A sonar cable crosses 85 mm of open hull between its penetrator and the sonar array. Cover it, keep the flow smooth, and stop the penetrator's elbow from turning.

Measure aft from the penetrator's axis and outward from the hull's axis; the hull's radius is 73.65 mm. The elbow's arm is 12 mm wide, runs to 34 mm aft and spans 81.5 to 93.5 mm in height. Its round head is 20 mm across and stays uncovered. The array starts at 119 mm, is 44 mm wide and tops out at 102 mm. Its nose is a half-round of 22 mm radius in plan, so it reaches its full width only at 141 mm. The cable is 5 mm thick and 88 mm long, so it bows about 10 mm sideways.

A block on the hull, 38 mm wide, from 98 to 118 mm aft, has its top at 80 mm and two M3 threads 13 mm either side of centre. The space floods; drag is a few newtons. 80 a year.

The load is small and the shape awkward: a tapered shell with a curved underside and a fork inside. At 80 a year printing in PA12 avoids a mould. Paint seals the surface.

The outside starts 18 mm aft, clear of the elbow's head, and widens from 20 to 44 mm, the array's full width. A large radius softens the shoulder and 6 mm rounds the top edges. The top is at 99 mm, just under the array's.

A square end at 118.5 mm wouldn't keep the flow smooth. It would meet the array's round nose only at the centreline and leave an open notch on each side, 22.5 mm long at the edge. So the side walls and roof run on to 132 mm aft, and the nose is cut out of them at 22.5 mm radius about a centre 141 mm aft; that leaves 0.5 mm round the array and wall tips 1.4 mm thick. Behind each tip the side steps in by 1.9 mm, and the array is back at full width 9 mm further aft.

Inside, a 12.6 mm fork leaves 0.3 mm each side of the elbow's arm, so the arm can't swing. Behind it the room opens to 38.6 mm between 2.7 mm walls, which clears both the bowed cable and the 38 mm block. The roof is at 93.8 mm, 0.3 mm above the arm.

Two 8 mm pillars reach down to the block, so the countersunk M3 screws clamp solid plastic and don't bend the roof.

The part in FreeCAD (millimetres):

```python
"""Cable fairing."""

import math

import FreeCAD as App
import Part
from FreeCAD import Vector

HULL_R = 147.3 / 2
CLEAR = {3: 3.4, 3.5: 3.8, 4: 4.5, 5: 5.5}
CSK_HEAD = 2.24  # ISO 10642 head, in diameters
ARRAY_Y = 670
ARRAY_L = 650
ARRAY_W = 44
ARRAY_R = 80
BRACKET_HOLE_X = 13
FEED_Y = 226
FEED_FACE_R = 72.3
FEED_T = 3.2
ELBOW_AXIS, ELBOW_L, ELBOW_W, ARRAY_NOSE = 12, 34, 12, ARRAY_Y - ARRAY_L / 2 - FEED_Y
FAIRING_TOP_R, FAIRING_START, FAIRING_KNEE, FAIRING_WALL, FAIRING_SCREW_Y = 99, 18, 70, 2.7, ARRAY_NOSE - 11
BRACKET_HOLES = [(BRACKET_HOLE_X, 0), (-BRACKET_HOLE_X, 0)]


def bore(d, depth, top):
    return Part.makeCylinder(d / 2, depth, top - Vector(0, 0, depth))


def countersunk(m, depth, top):
    head = CSK_HEAD * m / 2
    height = head + 1 - m / 2
    cone = Part.makeCone(m / 2, head + 1, height, top + Vector(0, 0, 1 - height))
    return bore(CLEAR[m], depth, top).fuse(cone)


def saddle(piece):
    """Cuts the hull's curve into a piece that sits on it."""
    return piece.cut(Part.makeCylinder(HULL_R, 600, Vector(0, -300, 0), Vector(0, 1, 0)))


def both_sides(points, z):
    return [Vector(x, y, z) for x, y in [*points, *[(-x, y) for x, y in points[::-1]]]]


low, roof, end = HULL_R - 5, FEED_FACE_R + FEED_T + ELBOW_AXIS + ELBOW_W / 2 + 0.3, ARRAY_NOSE + 13
half, fork = ARRAY_W / 2, ELBOW_W / 2 + 0.3

# plan, with the knees rounded to knee_r
knee_r = 60
turn = math.atan2(half - 10, FAIRING_KNEE - FAIRING_START)
knee_x, knee_y = half - knee_r, FAIRING_KNEE + knee_r * math.tan(turn / 2)
knee = [(knee_x + knee_r * math.cos(a), knee_y - knee_r * math.sin(a)) for a in (turn, turn / 2, 0)]
p = both_sides([(10, FAIRING_START), *knee, (half, end)], low)
plan = Part.Wire([
    Part.LineSegment(p[0], p[1]).toShape(),
    Part.Arc(p[1], p[2], p[3]).toShape(),
    Part.LineSegment(p[3], p[4]).toShape(),
    Part.LineSegment(p[4], p[5]).toShape(),
    Part.LineSegment(p[5], p[6]).toShape(),
    Part.Arc(p[6], p[7], p[8]).toShape(),
    Part.LineSegment(p[8], p[9]).toShape(),
    Part.LineSegment(p[9], p[0]).toShape(),
])
fairing = Part.Face(plan).extrude(Vector(0, 0, FAIRING_TOP_R - low))
top_sides = [e for e in fairing.Edges
             if e.CenterOfMass.z > FAIRING_TOP_R - 0.01 and abs(e.CenterOfMass.x) > 1]
fairing = fairing.makeFillet(6, top_sides)

# a fork that stops the penetrator turning, then the room for the cable's bow
room = both_sides([(fork, 0), (fork, ELBOW_L - 6), (half - FAIRING_WALL, FAIRING_KNEE + 2), (half - FAIRING_WALL, end)], low)
room = Part.Face(Part.makePolygon([*room, room[0]]))
fairing = fairing.cut(room.extrude(Vector(0, 0, roof - low)))

# walls and roof run on round the array's nose, 0.5 mm clear
fairing = fairing.cut(bore(ARRAY_W + 1, 40, Vector(0, ARRAY_NOSE + half, FAIRING_TOP_R + 1)))
fairing = saddle(fairing)

bosses = [Part.makeCylinder(4, roof - ARRAY_R, Vector(x, FAIRING_SCREW_Y, ARRAY_R)) for x, _ in BRACKET_HOLES]
fairing = fairing.multiFuse(bosses).removeSplitter()
for x, _ in BRACKET_HOLES:
    fairing = fairing.cut(countersunk(3, FAIRING_TOP_R - ARRAY_R, Vector(x, FAIRING_SCREW_Y, FAIRING_TOP_R)))

result = fairing.removeSplitter()
Part.show(result)
```
